- The plug-in root of a drone arm whose rotor turns clockwise. It must not enter an anticlockwise arm's socket, whose pins stand at 0° and 120°.
- Datum: the hull stub's end face; z outward along the arm.
- Load: 82 N across the arm at z 502.
- Socket: bore 47 from z −21 to 5, bore 45.5 from −32 to −23.5, front face at 9. Key pins of 3 at z −19, at 0° and 150°, reach in to radius 21.3.
- O-ring: 47 x 1.5, in a recess of 49.4 x 2 in the front face.
- Nut: comes on from the arm's side, with an M56 x 1.5 thread, 54.4 inside; presses outward-facing surfaces at z 12; bore 50.6, recess 56.4. Its M3 set screw bears on the spigot's rim at z 10.4.
- Arm: starts at z 12, outside 50, inside 46 tapering to 42.9 at 70 deep. It has a rivet hole of 3.3 at z 74, at 0°.
- Connector bulkhead inside: 42.8 across, z −17 to −15, with a 3 mm tab at 0°.
- Leads pass through. 600 a year.

Everything but the keys is round, so I turn it from 6061-T6 tube in two chuckings and then mill the slots.

Two lands carry the arm: 46.96 at the mouth and 45.46 at the nose, each with 0.04 of play. They bear about 27 apart, so each takes 41,000 / 27 = 1.5 kN. The smaller nose slides freely until the end of the stroke, and a 3 mm lead-in finds the bore.

A flange of 53.5 x 3 covers the O-ring and gives the nut its face. Behind it a 70 mm tail follows the arm's taper with 0.1 for adhesive. Its wall thins from 1.7 to 0.9. A 3.3 hole takes a rivet as a second hold.

The key slots are 3.1 wide, at 0° and 150°, and flare at the mouth. Pins 120° apart can't enter both. Inside, the 43 bore ends in a 0.3 step that seats the bulkhead, whose tab lies in the first slot.

CAD program (build123d, mm):

```python
"""Arm spigot CW."""

import math
from build123d import *

WHEELBASE = 1600
DIHEDRAL = 4.5
MOTOR_X = WHEELBASE / 2 / math.cos(math.radians(DIHEDRAL))  # along an arm
GLUE = 0.1  # bond line
STUB_END = 300
COUPLING_D, NOSE_D, COUPLING_PLAY, COUPLING_BORE = 47, 45.5, 0.04, 43  # two short lands, which meet only in the last 7 of the stroke
THREAD_L = 9
SPIGOT_NOSE, LEAD_IN = -31, 3
FLANGE_D, FLANGE_T, TAIL_L = 53.5, 3, 70
KEY_SLOT_L = 17.5
KEY_SLOT_W = 3.1
KEY_FLARE = 1
KEY_WAYS = ((0, 120), (0, 150))  # for an anticlockwise and a clockwise rotor: neither arm enters the other's socket at any angle
CARRIER_SEAT = 16
RIVET_AT = 62
RIVET_D = 3.2
RIVET_HOLE = RIVET_D + 0.1
ARM_START = STUB_END + THREAD_L + FLANGE_T
ARM_D, ARM_TIP_D = 50, 32
ARM_WALL = 2
NECK = 84  # from the motor's axis to the arm's shoulder
ARM_L = MOTOR_X - NECK - ARM_START
ARM_TAPER = (ARM_D - ARM_TIP_D) / ARM_L
HIGH = (Align.CENTER, Align.CENTER, Align.MAX)


def turned(profile):
    """The half section of a turned piece, from its (radius, z) corners."""
    with BuildSketch(Plane.XZ) as section:
        Polygon(*profile, align=None)
    return section.sketch


def drill(places, diameter, depth):
    """Holes in the part that is being built, from each place down its z axis."""
    with Locations(*places):
        Cylinder(diameter / 2, depth, align=HIGH, mode=Mode.SUBTRACT)


def arm_bore(at):
    """The arm's inside radius, so far from its root."""
    return (ARM_D - ARM_TAPER * at) / 2 - ARM_WALL


TAIL_Z = THREAD_L + FLANGE_T
SPIGOT_R, NOSE_R, TAIL_BORE_R = (COUPLING_D - COUPLING_PLAY) / 2, (NOSE_D - COUPLING_PLAY) / 2, COUPLING_BORE / 2 - 0.3
SPIGOT_OUTSIDE = [(NOSE_R - 0.6, SPIGOT_NOSE), (NOSE_R, SPIGOT_NOSE + LEAD_IN), (NOSE_R, -2 - LEAD_IN), (SPIGOT_R, -2), (SPIGOT_R, THREAD_L), (FLANGE_D / 2, THREAD_L), (FLANGE_D / 2, TAIL_Z),
                  (arm_bore(0) - GLUE, TAIL_Z), (arm_bore(TAIL_L) - GLUE, TAIL_Z + TAIL_L)]
SPIGOT_INSIDE = [(arm_bore(TAIL_L) - 1, TAIL_Z + TAIL_L), (TAIL_BORE_R, TAIL_Z + TAIL_L / 2), (TAIL_BORE_R, SPIGOT_NOSE + CARRIER_SEAT), (COUPLING_BORE / 2, SPIGOT_NOSE + CARRIER_SEAT), (COUPLING_BORE / 2, SPIGOT_NOSE)]
RIVET_PLACE = Pos(arm_bore(RIVET_AT) + ARM_WALL, 0, RIVET_AT) * Rot(0, 90, 0)
hand = 1

flare = KEY_SLOT_W / 2 + KEY_FLARE
with BuildPart() as spigot:
    revolve(turned(SPIGOT_OUTSIDE + SPIGOT_INSIDE), Axis.Z)
    for way in KEY_WAYS[hand]:
        with BuildSketch(Plane(Rot(0, 0, way) * Plane.YZ.location)):
            with Locations((0, SPIGOT_NOSE)):
                SlotOverall(2 * KEY_SLOT_L, KEY_SLOT_W, rotation=90)
                Polygon((-flare, 0), (flare, 0), (KEY_SLOT_W / 2, LEAD_IN), (-KEY_SLOT_W / 2, LEAD_IN), align=None)
        extrude(amount=COUPLING_D, mode=Mode.SUBTRACT)
    drill([Pos(0, 0, TAIL_Z) * RIVET_PLACE], RIVET_HOLE, 6)

result = spigot.part
```
